Each of the eight thrust pads in a vertical generator's bearing stands on an M24 × 1.5 screw, which is turned at erection to even out the loads. We need the piece that then keeps this screw from turning. It must suit any angle at which the screw ends up, and go on from outside with the pads in place.

Heights count from the bearing seat's flat top. The screw's hexagon, 30 mm across flats and 14 high, starts 0 to 4 mm up. The pads hang at least 21 mm up. An M8 thread in the seat lies 67 mm from the screw's axis, straight outward from the shaft. The screw stands at radius 195. Stops for the pads rise from the seat on both sides of it; the nearer one, 18.5 mm across its corners, stands 72.5 mm to the side of the screw's axis and 7.4 mm farther out. All other fittings begin at radius 275.

A screw carries 31.25 kN, which could unwind its thread with 7.5 N m at most. It lies in oil of up to 55 °C. 400 a year.

The screw may stop at any angle, but a hexagon repeats every 60°. So this is a fork with an arc-shaped slot: the jaws slide inward over the hexagon, and 60° of slot at radius 67 always finds the M8 thread.

The jaws are 30.3 apart, which leaves 0.3 on the hexagon. They reach 14 past the screw's axis, beyond the ends of the flats at 8.7. The plate is 8 thick, so it still grips 4 mm of the hexagon when the screw stands at its highest.

The M8 has little to hold: 7,500/67 = 112 N. The slot is 9 wide, and the tail ends 78 from the screw, at radius 273, which stays inside the 275 limit. Turned by its full 30° toward the nearer pad stop, the tail still clears it by 8.

Everything lies in one flat outline, so it is laser-cut from S235 with no bend or machining. It is then tumbled and blackened. Oil protects it after that.

The part in OpenSCAD (millimetres):

```openscad
// Lock plate. A fork that is pushed on to the support screw from outside; its slot spans one flat, and so locks the screw at any angle.

$fn = 360;

CLEAR_8 = 9;
SUPPORT_AF = 30;
LOCK_PLATE_T = 8;
LOCK_PLATE_ARM = 67;
LOCK_PLATE_ARC = 60;
LOCK_TAIL_R = 78;
LOCK_TAIL_ARC = 80;
LOCK_CORNER = 3;
JAWS_W = 52;
JAWS_TIP = 14;
JAWS_PLAY = 0.3;

// Part of a ring, even about +x.
module sector(outer, inner, arc) {
    n = ceil($fn * arc / 360);
    angles = [for (i = [0 : n]) -arc / 2 + arc * i / n];
    polygon(concat(
        [for (a = angles) outer * [cos(a), sin(a)]],
        [for (i = [n : -1 : 0]) inner * [cos(angles[i]), sin(angles[i])]]
    ));
}

module hexagon(across) {
    circle(r = across / 2 / cos(30), $fn = 6);
}

module slot_arc(r, arc, width) {
    sector(r + width / 2, r - width / 2, arc);
    for (a = [-arc / 2, arc / 2])
        rotate(a) translate([r, 0]) circle(d = width);
}

// Rounds the outer and the inner corners.
module fillet_corners(r) {
    offset(r = r) offset(delta = -r)
        offset(r = -r) offset(delta = r)
            children();
}

module outline() {
    difference() {
        fillet_corners(LOCK_CORNER) {
            translate([-JAWS_TIP, -JAWS_W / 2])
                square([LOCK_PLATE_ARM, JAWS_W]);
            sector(LOCK_TAIL_R, JAWS_TIP, LOCK_TAIL_ARC);
        }
        hexagon(SUPPORT_AF + JAWS_PLAY);
        translate([-SUPPORT_AF, -(SUPPORT_AF + JAWS_PLAY) / 2])
            square([SUPPORT_AF, SUPPORT_AF + JAWS_PLAY]);
        slot_arc(LOCK_PLATE_ARM, LOCK_PLATE_ARC, CLEAR_8);
    }
}

linear_extrude(height = LOCK_PLATE_T)
    outline();
```
